Two glass cooling coils stand one inside the other in a condenser. At each end a header links both to one water port. One condenser has two headers, so 6,000 are needed a year.

Datum: the point where the port's axis meets the condenser's upright axis.

- Port tube: 12 mm outside, 8 mm bore; its inner end is 33 mm from the datum.
- Coil ends: 9 mm outside, 6.6 mm bore, to be met on their tangents. One is at radius 26.5 mm, 17° to the side of the port's axis and 0.6 mm off its level; the other at radius 16 mm, 28° to the same side and 1.0 mm off. Both are offset toward the coils.
- The upper port meets the same pattern, turned half round the port's axis.
- The coils' next turns pass with their centres 12.6 mm from the port's axis.
- Water at 1 bar inside; vacuum and solvent vapour outside.
- No joint may ever leak into the sample.

Water has to split between two coils inside a vacuum, where a seal could leak into the sample. So the header is borosilicate glass like its neighbours, and all its joints are fused.

It is a straight tube, 11 mm outside with an 8 mm bore to match the port. Its inner end is closed and rounded. The next turns of the coils pass 12.6 - 4.5 - 5.5 = 2.6 mm away.

Two 9 mm branches leave it 27.7 and 18.1 mm from the condenser's axis. From there each runs level, 8.1 and 8.5 mm long, and seen from above it follows the tangent of its coil. The coils climb 12.6 mm a turn, which is 4.3° and 7.1°, so the branches as drawn miss the tangents by these angles, and each joint has a slight bend. The branches must tilt by as much, rising toward the coils, with their outer ends kept in place; their roots then lie within 0.1 mm of the port's axis. Together their bores have 68 mm² against the port's 50 mm², so the header doesn't throttle the flow.

The pattern at the upper port is the lower one turned by half a turn, so one shape serves both ends. The 1.5 mm wall sees 0.2 x 4 / 1.5 = 0.5 MPa.

The model, in OpenSCAD:

```openscad
// Coil header.

$fn = 96;

COIL_D = 9;
COIL_WALL = 1.2;
COIL_PITCH = 12.6;
COILS = [[26.5, 17], [16, 28]];  // [r, a]: winding radius, angle from the port's axis to the coil's end
PORT_SEAT = 33;

HEADER_R = 5.5;
HEADER_BOTTOM = 3;
HEADER_ROUND = 5;
BORE_R = 4;
BORE_BOTTOM = 4.5;
BORE_ROUND = 3.5;

// A rod about z with a rounded lower edge.
module round_bottomed(r, bottom, top, fillet) {
    rotate_extrude()
        polygon([
            [0, bottom],
            for (i = [0 : 24])
                let (t = -90 + i * 90 / 24)
                [r - fillet + fillet * cos(t), bottom + fillet + fillet * sin(t)],
            [r, top],
            [0, top]
        ]);
}

// Puts z along the arm that leads to a coil.
module arm_place(r, a) {
    translate([0, -COIL_PITCH * a / 360, r / cos(a)])
        rotate([0, -90 - a, 0])
            children();
}

difference() {
    union() {
        round_bottomed(HEADER_R, HEADER_BOTTOM, PORT_SEAT, HEADER_ROUND);
        for (c = COILS)
            arm_place(c[0], c[1])
                cylinder(h = c[0] * tan(c[1]), r = COIL_D / 2);
    }

    round_bottomed(BORE_R, BORE_BOTTOM, PORT_SEAT + 1, BORE_ROUND);
    for (c = COILS)
        arm_place(c[0], c[1])
            translate([0, 0, -1])
                cylinder(h = 11, r = COIL_D / 2 - COIL_WALL);
}
```
